A van's front anti-roll bar turns in two saddle clamps, and this part holds both clamps under the frame. Taking the bar's axis as datum, the clamps sit 295 mm left and right of the van's middle, each 40 mm wide along the bar and 100 mm across it, with flat tops 22 mm above the axis and two M10 screws 36 mm before and behind it; the part hangs from two steel frame rails, 60 mm wide and centred 170 mm each side of the middle, whose undersides are 47 mm above the axis. With one wheel fully up and the other fully down, one clamp pushes up and the other pulls down with about 20 kN, in road spray; 200 are built a year.

Between clamp tops and rails there are exactly 25 mm, so a 100 × 25 flat bar in S355 fills the gap without spacers and welds directly to both rails. It is sawn to 640 mm, which carries it 25 mm past each clamp's centre, and its width matches the clamps' length.

The worst section is at a rail's outer edge, 95 mm inboard of the clamp: 20,000 × 95 / (100 × 25² / 6) = 182 MPa, about half of the steel's yield. The screw holes lie at the clamps, where that moment has run out.

The four M10 threads are cut right through the 25 mm, so no nuts have to be reached above the bar. They are drilled in a jig to keep both clamps in line, and masked when the welded frame is painted.

CAD program (CadQuery, mm):

```python
"""Bar carrier. x runs across the van from the carrier's right end, so the van's middle is at x = 320; z is up, and z = 0 is half its thickness, 34.5 above the anti-roll bar's axis."""

import cadquery as cq

BAR_CLAMP_Y = 295
BAR_CLAMP_BOLTS = (-36, 36)

SIDES = (1, -1)
BAR_CARRIER_T, BAR_CARRIER_L = 25, 2 * BAR_CLAMP_Y + 50

result = (
    cq.Workplane("XY", origin=(BAR_CARRIER_L / 2, 0, 0))
    .box(BAR_CARRIER_L, 100, BAR_CARRIER_T)
    .faces(">Z")
    .workplane()
    .pushPoints([(s * BAR_CLAMP_Y, y) for s in SIDES for y in BAR_CLAMP_BOLTS])
    .hole(10)
)
```
